A wafer cassette is lifted by a grip standing on this cross bar, which ties the two side walls together near the top. Taking the bar's centre as datum, its ends sit in wall channels 8.3 mm high and 9 mm deep, whose floors are 273 mm apart and pass an M4 screw on the centreline, reaching 8.8 mm inwards; the grip has two feet on top, tapped M4 and 9 mm deep, at 57 mm either side, and pulls up with 270 N in all. The uppermost wafer frame slides past 12 mm below the centre, the bar gets wet with saw water and detergent, and 300 are needed a year.

Flat bar of 6061-T6, 16 x 8 mm, needs only sawing, milling to 273 mm, drilling and tapping, then black anodising. The 8 mm thickness fits the channel with 0.3 mm of play, so the walls stop the bar turning on its single end screws.

Each grip foot pulls with 135 N, 79.5 mm from the nearest bar end. The moment is 10,730 N mm, and the section through a countersunk hole has a modulus of about 99 mm³, so the stress is 108 MPa against a yield of 240 MPa.

The grip's screws enter from below. Their heads are countersunk flush, so the full 8 mm above the top frame stays free; a 14 mm screw leaves 6.3 mm in the foot.

The ends are drilled 16 mm and tapped 12 mm deep, past the 8.8 mm of screw. A 2 mm wall remains above and below the thread.

The part in CadQuery (millimetres):

```python
"""Handle bar."""

import cadquery as cq

WIDTH = 288
CHANNEL_WEB = 7.5
BAR_W, BAR_T, BAR_R = 16, 8, 0.4
BAR_L = WIDTH - 2 * CHANNEL_WEB
HANDLE_SCREWS = 114
THREAD = 4
TAP_DRILL = 3.3
CLEARANCE = 4.5
SINK_D = 9.6
BAR_TAP = 12
BAR_DRILL = 16


def make_bottom_bar():
    """Centred on the origin, along x, tapped at both ends."""
    bar = cq.Workplane("XY").box(BAR_L, BAR_T, BAR_W).edges("|X").fillet(BAR_R)
    for end in ("<X", ">X"):
        bar = (
            bar.faces(end)
            .workplane(origin=(0, 0, 0))
            .cboreHole(TAP_DRILL, THREAD, BAR_TAP, BAR_DRILL)
        )
    return bar


plain = make_bottom_bar()
result = (
    plain.faces("<Y")
    .workplane(origin=(0, 0, 0))
    .rarray(HANDLE_SCREWS, 1, 2, 1)
    .cskHole(CLEARANCE, SINK_D, 90)
)
```
